Each wing of the drone ends in a hollow plastic tip, 115 mm long, that has to be located on the panel's flat end rib. We need the piece on the rib that the tip slips over.

Take the leading edge at the rib as datum. The rib is flat back to 283 mm. Besides a 24 mm hole near the nose it has two, 32 and 27 mm across, centred 174 and 220 mm back. The tip's inside follows the wing section: 47 mm high at 62 mm back, 54 mm at 130 mm and 38 mm at 270 mm. Its cavity begins about 35 mm back.

At 3.8 g the tip lifts about 45 N, some 50 mm out from the rib. Knocks in the van are more likely to hurt it. Two per aircraft make 200 a year, and one drawing should serve both wings.

The tip has to sit in line with the wing and stay there under about 2 N·m, so a flat plate with the wing's own outline is enough. It is 4 mm birch plywood, laser-cut, and bonded to the end rib.

The plate runs from 62 to 270 mm behind the leading edge. That keeps it clear of the front of the cavity and wholly on the rib. Its upper and lower edges lie 0.5 mm inside the tip's wall, which leaves room for adhesive and still sets the two surfaces level within 0.5 mm. Its ends stand free in the cavity, and there the section's height changes by less than 0.25 mm per mm, so 1 mm of play in height lets the tip slide some 4 mm each way along the chord. Line up the leading edges by hand, and tape the tip in place until the adhesive has set. At its highest it is about 53 mm.

A length of 208 mm along the chord keeps the tip from turning on the rib. Two holes repeat those in the rib and save weight where the rib is open anyway. The plate has no handed features, so turned over it fits the other wing.

The model, in CadQuery:

```python
"""Tip spigot. On the last rib; it enters the hollow tip."""

import math
import cadquery as cq


def tan(angle):
    return math.tan(math.radians(angle))


BOND = 0.15  # line of adhesive (methacrylate; epoxy on foam) between a shell and what it is bonded to
FIT = 0.05  # between flat faces that are bonded
PLY = 4
INCIDENCE = 2
WING_UPPER = (0.03, (0.085, 0.182), 0.61, 0.68, 0.245)
WING_LOWER = (0.014, (0.018, 0.03), 0.1, 0.25, tan(INCIDENCE))
WING_WALL = 1
JOINT_X = 905
TIP_X = 2885
ROOT_CHORD, TIP_CHORD = 572, 415
TIP_WALL = 2
RIB_HOLES, RIB_RIM = (0.12, 0.23, 0.42, 0.53, 0.63), 11  # lightening holes; the fourth carries the cables


def arcs(sketch, points):
    """A chain of arcs through an odd number of points."""
    for a, b, c in zip(points[::2], points[1::2], points[2::2]):
        cross = (b[0] - a[0]) * (c[1] - a[1]) - (b[1] - a[1]) * (c[0] - a[0])
        bent = abs(cross) / math.dist(a, c) > 0.002
        sketch = sketch.threePointArc(b, c) if bent else sketch.lineTo(*c)
    return sketch


def solve(function, target, low, high):
    """Where a rising function reaches the target."""
    for _ in range(30):
        middle = (low + high) / 2
        low, high = (middle, high) if function(middle) < target else (low, middle)
    return low


class Panel:
    """A straight-tapered surface: x along its span, y aft, z through its thickness. side is 1 above the chord and -1 below."""

    def __init__(self, root, tip, lead, chord, upper, lower, wall):
        self.root, self.tip = root, tip
        self.lead, self.chord = lead, chord
        self.upper, self.lower = upper, lower
        self.wall = wall

    def rate(self, pair):
        return (pair[1] - pair[0]) / (self.tip - self.root)

    def width(self, x):
        return self.chord[0] + self.rate(self.chord) * (x - self.root)

    def at(self, x, share):
        return self.lead[0] + self.rate(self.lead) * (x - self.root) + share * self.width(x)

    def sweep(self, share):
        return self.rate(self.lead) + share * self.rate(self.chord)

    def section(self, side):
        return self.upper if side > 0 else self.lower

    def point(self, x, side, t, inset=0):
        """y and z, inset below the surface: t runs 0 to 1 round the nose, and on to 2 along the straight."""
        nose, crest, last, straight, slope = self.section(side)
        c, edge = self.width(x), self.wall + FIT
        if t <= 1:
            poles = [(0, 0), (0, nose * c), (crest[0] * c, crest[1] * c + edge), *((s * c, slope * (1 - s) * c + edge) for s in (last, straight))]
            while len(poles) > 2:
                poles = [(a[0] + t * (b[0] - a[0]), a[1] + t * (b[1] - a[1])) for a, b in zip(poles, poles[1:])]
            dy, dz = poles[1][0] - poles[0][0], poles[1][1] - poles[0][1]
            y, z = poles[0][0] + t * dy, poles[0][1] + t * dz
        else:
            short = max(1.55 * inset, (2 * (inset - edge) + 0.6) / (self.upper[4] + self.lower[4]))
            y = straight * c + (t - 1) * (c - short - straight * c)
            z, dy, dz = edge + slope * (c - y), 1, -slope
        ny, nz, drift = -dz / math.hypot(dy, dz), dy / math.hypot(dy, dz), self.sweep(y / c)
        deep = inset / math.hypot(1, ny * drift)
        return self.at(x, 0) + y - deep * ny * (1 + drift ** 2), side * (z - deep * nz)

    def height(self, x, y, side, inset=0):
        return self.point(x, side, solve(lambda t: self.point(x, side, t, inset)[0], y, 0, 2), inset)[1]

    def room(self, x, y):
        """Floor and ceiling for what is bonded in."""
        return [self.height(x, y, side, self.wall + BOND) for side in (-1, 1)]

    def profile(self, x, inset=0):
        """Points from the nose to the tail, above and below."""
        sides = []
        for side in (1, -1):
            count = 2 * round(4 + 12 * self.section(side)[3])
            sides.append([self.point(x, side, t, inset) for t in [k / count for k in range(count + 1)] + [2]])
        return sides


OUTER = Panel(JOINT_X, TIP_X, (0, 0), (ROOT_CHORD, TIP_CHORD), WING_UPPER, WING_LOWER, WING_WALL)


def rib_hole(panel, x, share):
    """Diameter and middle of a lightening hole."""
    low, high = panel.room(x, panel.at(x, share))
    return round(high - low - 2 * RIB_RIM), panel.at(x, share), (low + high) / 2


panel = OUTER
x = TIP_X
thickness = PLY
front = OUTER.at(TIP_X, 0.15)
back = OUTER.at(TIP_X, 0.65)
holes = RIB_HOLES[2:4]
gap = TIP_WALL - WING_WALL + 0.5

upper, lower = panel.profile(x + thickness / 2, panel.wall + gap)
sketch = cq.Workplane("XY").workplane(offset=-thickness / 2).moveTo(*upper[0])
sketch = arcs(sketch, upper[:-1]).lineTo(*upper[-1]).lineTo(*lower[-1]).lineTo(*lower[-2])
part = arcs(sketch, lower[-2::-1]).close().extrude(thickness)

span = cq.Workplane("XY").box(back - front, 200, 2 * thickness, centered=(False, True, True)).translate((front, 0, 0))
part = part.intersect(span)

for share in holes:
    d, y, z = rib_hole(panel, x, share)
    part = part.cut(cq.Workplane("XY").center(y, z).circle(d / 2).extrude(thickness, both=True))

result = part
```
